Close the front of a 40 mm air cylinder, guide its rod, and carry the whole unit in a customer's bracket. z runs forward from the joint with the barrel.
- Barrel: 85 mm square; its 45 mm neck, with an O-ring round it, enters 14 mm. Four M8 screws at x = ±32.5, y = ±27.
- Ahead of the neck lie a 1.5 mm washer and a 44.8 mm cushion, 9.3 mm together when fitted. The cushion has notches on its washer side that pass air inward.
- Air arrives at x = -21.5, y = 18.5, where a 5 x 1.5 mm O-ring seals the joint, and must reach the cushion's rim.
- Rod 22 mm; bush 25 x 30 mm; rod seal 32 x 10.7 mm with a 33.6 mm snap bead.
- Bracket: 48 mm bore, 15 mm deep, then an M45 x 1.5 nut.
- Loads: 8 bar, 3 kN end blows, 580 N sideways on the bush.
- 600 a year.

The outside continues the barrel's square, so the cap is sawn from a 6063-T6 extrusion and its round nose is turned. It is anodised after drilling.

The pocket is 23.3 mm deep: 14 for the neck and 9.3 for washer and cushion. This depth preloads the cushion, so its floor is held to 0.05 mm.

Air enters by a 3.5 mm hole from the joint face. A cross drilling at z = 19 leads it into a ring groove of 49 mm round the cushion, where it finds the notches at any angle. A pressed 4 mm ball plugs the drilling's outer mouth.

The bush sits well forward, from z = 28 to 58, close behind the rod seal, which shortens the rod's overhang. Its pressure is 580/(22 × 30) = 0.9 MPa. The nose has a 48 mm collar for centring, then the M45 x 1.5 thread, which runs out in a groove. The collar is 14 mm long, 1 mm less than the bracket is deep. At the full 15 mm the nut could land on the collar and leave the bracket loose; at 14 mm, even with 0.2 mm of error on each length, 0.6 mm is left for the nut to clamp the bracket.

The part in FreeCAD (millimetres):

```python
"""Front cap."""

import math
import FreeCAD as App
import Part
from FreeCAD import Vector

CAP_L = 34
NOSE_L = 37.5
EDGE, LEAD = 0.3, 0.5  # broken edges, lead-in chamfers
M8 = dict(d=8, pitch=1.25, core=6.8, clear=9, head=13, high=8, key=6, sink=14)
POINT = 140  # drills
M8_SINK = 8.5
TIE_X, TIE_Y = 32.5, 27  # the barrel's four screws
TIES = [(i * TIE_X, j * TIE_Y) for i, j in ((1, 1), (-1, 1), (-1, -1), (1, -1))]
AIR_D = 4
DUCT_X, DUCT_Y = -21.5, 18.5  # the passage to the front of the bore
CORD_ROOM = 1.2
DUCT_RING_SEAT = 8
RAMP, RAMP_L = 0.6, 2.5  # lead-in for the O-ring on the barrel's neck
SIDE = 85
CORNER = 12
CHANNEL_W = 28.6
T_MOUTH = 8.5
SPIGOT_D, NECK_L = 45, 14  # the barrel's neck enters the cap
CAP_GROOVE, CAP_PAD = 1, 0.6
COLLAR_D, COLLAR_L = 48, 14  # 1 mm shorter than the bracket is deep, so that the nut clamps the bracket
NOSE_D = 45
NOSE_RELIEF_D, NOSE_RELIEF_L = 42.8, 3  # the thread runs out in a groove
CAP_BORE, GALLERY_D, GALLERY_L, PLUG_Z = 27, 49, 5, 19
PLUG_HOLE = 3.9
PLUG_SEAT_L = 6
BUSH_OD, BUSH_L, BUSH_Z = 25, 30, 28
WIPER_OD, WIPER_L, WIPER_BEAD_D, WIPER_BEAD_L, WIPER_BEAD_IN = 32, 10.7, 33.6, 2, 2
ROD_D = 22
WASHER_T = 1.5
CUSHION_T = 8
CUSHION_PRELOAD = 0.2
STOP_L = WASHER_T + CUSHION_T - CUSHION_PRELOAD
POCKET_L = NECK_L + STOP_L


def corners(section):
    """Each corner (r, z) or (r, z, chamfer) of a closed section, as its one or two points."""
    out = []
    for k, (r, z, *size) in enumerate(section):
        ends = [section[k - 1][:2], section[(k + 1) % len(section)][:2]] if size else []
        out.append([(r + (a - r) * size[0] / math.dist((a, b), (r, z)), z + (b - z) * size[0] / math.dist((a, b), (r, z))) for a, b in ends] or [(r, z)])
    return out


def revolved(section):
    """A turned piece, its section revolved about z."""
    points = [Vector(r, 0, z) for corner in corners(section) for r, z in corner]
    face = Part.Face(Part.makePolygon(points + points[:1]))
    return face.revolve(Vector(0, 0, 0), Vector(0, 0, 1), 360)


def band(inner_d, outer_d, z, length, *edge):
    """The section of a plain ring or a groove."""
    return [(inner_d / 2, z, *edge), (outer_d / 2, z, *edge), (outer_d / 2, z + length, *edge), (inner_d / 2, z + length, *edge)]


def hole(*steps, pointed=False, mouth=0):
    """A stepped hole from z = 0 down: (diameter, depth) for each step, a drill's point and a chamfered mouth."""
    first = steps[0][0] / 2
    section, top = [(0, 1), (first + mouth, 1)] + [(first + mouth, 0)] * bool(mouth), None
    for d, depth in steps:
        section += [(d / 2, -mouth)] * bool(mouth) if top is None else [(d / 2, -top)]
        section.append((d / 2, -depth))
        top = depth
    section.append((0, -top - pointed * steps[-1][0] / 2 / math.tan(math.radians(POINT / 2))))
    return revolved(list(dict.fromkeys(section)))  # a mouth may reach the first floor


def on_front(points, z):
    return [App.Placement(Vector(x, y, z), App.Rotation()) for x, y in points]


def on_rear(points, z=0):
    return [App.Placement(Vector(x, y, z), App.Rotation(Vector(1, 0, 0), 180)) for x, y in points]


SWING_D = 1.3 * SIDE


def cap_profile():
    h, c = SIDE / 2, SIDE / 2 - CORNER
    t, g = T_MOUTH / 2, SIDE / 2 - CAP_GROOVE  # shallow grooves in line with the barrel's T-slots
    w, p = CHANNEL_W / 2, SIDE / 2 + CAP_PAD
    outline = [
        (h, -c), (h, -t), (g, -t), (g, t), (h, t), (h, c),
        (c, h), (w, h), (w, p), (-w, p), (-w, h), (-c, h),
        (-h, c), (-h, t), (-g, t), (-g, -t), (-h, -t), (-h, -c),
        (-c, -h), (-t, -h), (-t, -g), (t, -g), (t, -h), (c, -h)]
    points = [Vector(x, y, 0) for x, y in outline]
    return Part.Face(Part.makePolygon(points + points[:1]))


NOSE_END = CAP_L + NOSE_L
ROD_HOLE_D = ROD_D + 0.4
CAP_SECTION = [
    (CAP_BORE / 2, POCKET_L, EDGE), (SPIGOT_D / 2, POCKET_L), (SPIGOT_D / 2, RAMP_L), (SPIGOT_D / 2 + RAMP, 0), (SWING_D / 2, 0), (SWING_D / 2, CAP_L),
    (COLLAR_D / 2, CAP_L), (COLLAR_D / 2, CAP_L + COLLAR_L, EDGE), (NOSE_D / 2, CAP_L + COLLAR_L), (NOSE_D / 2, NOSE_END, 1),
    (WIPER_OD / 2, NOSE_END, LEAD), (WIPER_OD / 2, NOSE_END - WIPER_L), (ROD_HOLE_D / 2, NOSE_END - WIPER_L), (ROD_HOLE_D / 2, BUSH_Z + BUSH_L),
    (BUSH_OD / 2, BUSH_Z + BUSH_L), (BUSH_OD / 2, BUSH_Z - 1, LEAD), (CAP_BORE / 2, BUSH_Z - 1)]
WIPER_BEAD_Z = NOSE_END - WIPER_BEAD_IN - WIPER_BEAD_L
CROSS_L = 30

cap = cap_profile().extrude(Vector(0, 0, CAP_L))
cap = cap.makeChamfer(EDGE, [e for e in cap.Edges if e.BoundBox.ZLength < 1])
cap = cap.fuse(Part.makeCylinder(COLLAR_D / 2, NOSE_END)).removeSplitter()
cap = cap.common(revolved(CAP_SECTION)).removeSplitter()
for groove in (band(NOSE_RELIEF_D, COLLAR_D, CAP_L + COLLAR_L, NOSE_RELIEF_L),
               band(ROD_D, GALLERY_D, PLUG_Z - GALLERY_L / 2, GALLERY_L),
               band(ROD_D, WIPER_BEAD_D, WIPER_BEAD_Z, WIPER_BEAD_L)):
    cap = cap.cut(revolved(groove))
screw_hole = hole((M8["sink"], M8_SINK), (M8["clear"], CAP_L), mouth=EDGE)
for place in on_front(TIES, CAP_L):
    cap = cap.cut(screw_hole.transformed(place.toMatrix()))
duct = hole((DUCT_RING_SEAT, CORD_ROOM), (AIR_D - 0.5, PLUG_Z + AIR_D / 2), pointed=True)
for place in on_rear([(DUCT_X, DUCT_Y)]):
    cap = cap.cut(duct.transformed(place.toMatrix()))
# cross drilling into the gallery
cross = hole((PLUG_HOLE, PLUG_SEAT_L), (PLUG_HOLE - 0.2, CROSS_L), pointed=True, mouth=EDGE)
place = App.Placement(Vector(-SIDE / 2, DUCT_Y, PLUG_Z), App.Rotation(Vector(0, 1, 0), -90))
cap = cap.cut(cross.transformed(place.toMatrix()))

result = cap.removeSplitter()
Part.show(result)
```
